Inside a robot's wrist, four cables leave the forearm round a hose tube. This part keeps them apart and off two motors, and lets them slide and twist.
- Datum: the tube's axis. The tube is 60 mm across and doesn't move against this part.
- Cables: up to 7.1 mm over their braid, 34 mm from the axis, at 12° and 36° to either side of the line toward the wrist's side wall.
- The wall's inner face is 72 mm from the axis. It has two 4.5 mm holes, 23 mm to either side of that line, for screws from outside.
- The motors' flat faces are 31 mm to either side of the line.
- Cables are threaded before their plugs are fitted.
- Twist up to 165° each way, for years, without grease. 400 a year.

Cables that twist and slide want smooth, flared openings, and four of them side by side are awkward to machine. At 400 a year a mould is hard to justify, so I print the saddle in PA12 powder, which needs no supports. It comes out of the powder grainy, which would wear the braid, so it must be vapour-smoothed afterwards.

It is 57 mm wide and clears each motor by 2.5 mm. A web 7 mm thick reaches in from the wall and is hollowed to 63 mm, 1.5 mm clear of the tube. Each eye is 11 mm at its waist and flares to 13.4 mm at both mouths, so the rims of the mouths don't rub the braid. The eyes break into the hollow, and the tube closes them: a cable can't slip out through a 1.5 mm gap. But an edge is left along both sides of each eye where it breaks into the hollow, and the twist pulls the cables against the tube and sideways. With the eyes centred 35 mm from the tube's axis, that edge would be a sharp 54° and a cable would rub on it. So I centre them at 33 mm, 1 mm inside the cables. A 7.1 mm cable that lies on the tube then bears on the round wall of its eye and clears the edge by 0.5 mm. The eyes lie closer together there, which is why they flare no wider: neighbouring mouths are 0.3 mm apart.

Toward the wall the web widens to a foot 24 mm long, which keeps it from rocking. M4 nuts slide into pockets from both ends of the foot. The screws then pull on steel instead of printed threads.

The model, in CadQuery:

```python
"""Cable saddle."""

from math import cos, radians, sin
import cadquery as cq

CLEARANCE = {3: 3.4, 4: 4.5, 5: 5.5, 6: 6.6, 8: 9, 10: 11, 12: 13.5, 20: 22}


def polar(radius, angle, centre=(0, 0)):
    return (centre[0] + radius * cos(radians(angle)), centre[1] + radius * sin(radians(angle)))


def row(count, pitch):
    return [(0, pitch * (k - (count - 1) / 2)) for k in range(count)]


HOSE_TUBE_D = 60
LINER_BORE = 76
MOTOR_WALL = 76
SADDLE_SIZE = (24, 57)
SADDLE_SPAN = (16, 52, MOTOR_WALL - 4)
SADDLE_SCREWS = row(2, 46)
SADDLE_NUT, SADDLE_NUT_SEAT, SADDLE_EYE, CABLE_R, CABLE_ANGLES = (7, 3.2), 62, (11, 7), (HOSE_TUBE_D + LINER_BORE) / 4, (36, 12, -12, -36)  # an eye: waist, length


def level(z):
    return cq.Workplane("XY", origin=(0, 0, z))


(length, width), (d, web), (flats, depth) = SADDLE_SIZE, SADDLE_EYE, SADDLE_NUT
eye = (
    cq.Workplane("XY")
    .moveTo(-web / 2, 0)
    .lineTo(-web / 2, d / 2 + 1.2)
    .threePointArc((0, d / 2), (web / 2, d / 2 + 1.2))
    .lineTo(web / 2, 0)
    .close()
    .revolve(360, (0, 0), (1, 0))
)

saddle = level(SADDLE_SPAN[0]).rect(web, width).extrude(SADDLE_SPAN[1] - SADDLE_SPAN[0]).edges("|Z").fillet(2)
saddle = saddle.union(
    level(SADDLE_SPAN[1]).rect(length, width).extrude(SADDLE_SPAN[2] - SADDLE_SPAN[1]).edges("|Z").fillet(3)
)
saddle = saddle.cut(cq.Workplane("YZ").circle((HOSE_TUBE_D + 3) / 2).extrude(length, both=True))

# The eyes sit a little inside the cables, so that a cable on the tube bears on their round walls and not on the edges of the hollow
for angle in CABLE_ANGLES:
    saddle = saddle.cut(eye.translate((0, *polar(CABLE_R - 1, 90 + angle))))

# The nuts slide in from both ends
saddle = saddle.cut(
    level(SADDLE_NUT_SEAT - 8)
    .pushPoints(SADDLE_SCREWS)
    .circle(CLEARANCE[4] / 2)
    .extrude(SADDLE_SPAN[2] - SADDLE_NUT_SEAT + 8)
)
for _, y in SADDLE_SCREWS:
    saddle = saddle.cut(
        level(SADDLE_NUT_SEAT - depth - 0.3)
        .center(0, 1.4 * y)
        .rect(flats + 0.3, 1.2 * abs(y))
        .extrude(depth + 0.3)
    )

result = saddle
```
